Design the lever under the left foot of a twist stepper. Datum: the point where its centreline crosses the axis of the pivot sleeve. The sleeve is 42.4 mm in diameter, and its top leans 50 degrees outward from upright.

- The lever runs level to the rear and is welded to the sleeve.
- The tread rests 15 mm above the datum. Two M6 rivet nuts, for 9 mm holes, take its screws 186 and 386 mm behind the datum. The tread's heel lip hangs 443 mm behind.
- On the underside, 15 mm below the datum, a damper's bracket is welded on at 356 mm. A rubber stop is held at 414 mm by a 4.8 mm tapping screw.
- With 500 N on each pedal, centred 286 mm behind the datum, the lever's root takes about 130 N m. A 1000 N foot at the tread's edge twists it with about 70 N m.
- Home use, sweat included. 20,000 a year.

Bending and twist together call for a closed section. The two seats are 30 mm apart, so I take rectangular tube 40 wide and 30 high with a 2 mm wall, in S235. Its section modulus is about 2,340 mm³, so 130 N m gives about 56 MPa. The twist adds about 17 MPa of shear.

The tube is sawn to end 440 mm behind the datum, 3 mm short of the tread's lip, which then hides the open end. The front is coped to the 42.4 mm sleeve at its 50 degree lean, for a close weld. Two corners of the tube pass the sleeve's side, and they end 8 mm short of its axis.

Three holes are drilled in a jig, each through one wall only: two of 9 mm on top for the rivet nuts, and one of 3.8 mm below for the stop's screw. The arm is powder coated once the pedal is welded.

CAD program (FreeCAD, mm):

```python
"""Left arm."""

import FreeCAD as App
import Part
from FreeCAD import Vector

SIDES = (-1, 1)  # the tread's rear and front screws
ARM_TUBE = (40, 30, 2, 4)
SLEEVE = (42.4, 3.2)
AXLE_TILT = 50
ARM_L = 440
ARM_COPE = 8
STOP_X = -414
TREAD_X = -286
TREAD_SCREWS = 100
RIVET_NUT_HOLE = 9
ARM_HOLES = [
    *[((TREAD_X + k * TREAD_SCREWS, 0, ARM_TUBE[1] / 2), (0, 0, -1), RIVET_NUT_HOLE, 4) for k in SIDES],
    ((STOP_X, 0, -ARM_TUBE[1] / 2), (0, 0, 1), 3.8, 4),
]


def drill(body, holes):
    for mouth, direction, d, depth in holes:
        body = body.cut(Part.makeCylinder(d / 2, depth, Vector(*mouth), Vector(*direction)))
    return body


def rounded_bar(w, h, r, start, end):
    bar = Part.makeBox(end - start, w, h, Vector(start, -w / 2, -h / 2))
    long_edges = [e for e in bar.Edges if abs(e.Curve.Direction.x) > 0.9]
    return bar.makeFillet(r, long_edges)


def flat_tube(stock, start, end, holes=()):
    w, h, wall, r = stock
    outer = rounded_bar(w, h, r, start, end)
    inner = rounded_bar(w - 2 * wall, h - 2 * wall, r - wall, start, end)
    return drill(outer.cut(inner), holes)


def make_right_arm():
    sleeve = Part.makeCylinder(SLEEVE[0] / 2, 100, Vector(0, 0, -50))
    sleeve.rotate(Vector(0, 0, 0), Vector(1, 0, 0), AXLE_TILT)
    arm = flat_tube(ARM_TUBE, -ARM_L, -ARM_COPE, ARM_HOLES)
    return arm.cut(sleeve)  # coped to the sleeve


result = make_right_arm().mirror(Vector(0, 0, 0), Vector(0, 1, 0))
Part.show(result)
```
